Two parallel push rods shove a lane of racks sideways. They run through a pair of these guides, one screwed to the inside of the machine's side wall and one to a bracket further in. Both places take the same piece, 160 a year.

Datum: the mounting face, midway between the rods. The rods are 10 mm polished stainless at ±13 mm and stroke 80 mm. M4 screws come through the 1.2 mm mounting sheet at ±32 mm.

At the wall, a steel plate on the rods' outer ends follows them in. Its neck is 42 mm wide from 8 mm below the rods' axes to 14 mm above them, where the plate begins to widen, and ends its stroke 1 mm past the mounting face. Leave it 3 mm of room.

The tray's underside is 29.8 mm above the rods' axes, and the inner bracket is 83 mm wide. At rest, 20 mm collars on the rods stand 18 mm from the inner guide's mounting face. Each guide takes up to 110 N across the rods. There is no lubrication, and splashes are possible.

With no lubrication and only 110 N, plain acetal bores will do, and ball bushings would be wasted. The piece is milled from acetal, 80 x 22 x 16 mm, which fits the bracket and stays well below the tray. Its top is 3 mm below the plate's wider part, and its thickness leaves 2 mm to the collars.

The incoming plate decides the shape of the mounting face. A recess 48 mm wide and 4 mm deep crosses the full height, so the plate's neck has 3 mm at each side and 3 mm in front of it when it stops.

That leaves 12 mm of bore for each rod, at 10.1 mm diameter with a lead-in. The pressure is 55 N / (10 x 12 mm) = 0.5 MPa, which is little for acetal.

The two M4 threads are cut straight into the 16 mm thickness outside the recess, so no nuts are needed behind. The inner guide doesn't use the recess, but one piece for both places saves a second set-up.

The part in CadQuery (millimetres):

```python
"""Rod guide. The neck of the pusher, the plate on the rods' outer ends, runs into the recess at the end of its stroke."""

import cadquery as cq

ROD_BORE = 10.1
PUSH_Y = 13
GUIDE_T, GUIDE_L, GUIDE_H, GUIDE_SCREW, GUIDE_RECESS = 16, 80, 22, 32, 4
PUSHER_EDGE = 8
PUSHER_ROOM = 3  # between the pusher's neck and each side of the recess
PUSHER_NECK = 2 * (PUSH_Y + PUSHER_EDGE)
LEAD_IN = 0.5
SIDES = (-1, 1)
STANDING = (True, True, False)

recess = cq.Workplane("XY").box(PUSHER_NECK + 2 * PUSHER_ROOM, GUIDE_H, GUIDE_RECESS, centered=STANDING)

guide = (
    cq.Workplane("XY")
    .box(GUIDE_L, GUIDE_H, GUIDE_T, centered=STANDING)
    .edges("|Z")
    .fillet(3)
    .cut(recess)
    .faces("<Z")
    .workplane(offset=-GUIDE_RECESS, origin=(0, 0, 0))
    .pushPoints([(s * PUSH_Y, 0) for s in SIDES])
    .cskHole(ROD_BORE, ROD_BORE + 2 * LEAD_IN, 90)
    .faces("<Z")
    .workplane(origin=(0, 0, 0))
    .pushPoints([(s * GUIDE_SCREW, 0) for s in SIDES])
    .hole(4)
)

result = guide
```
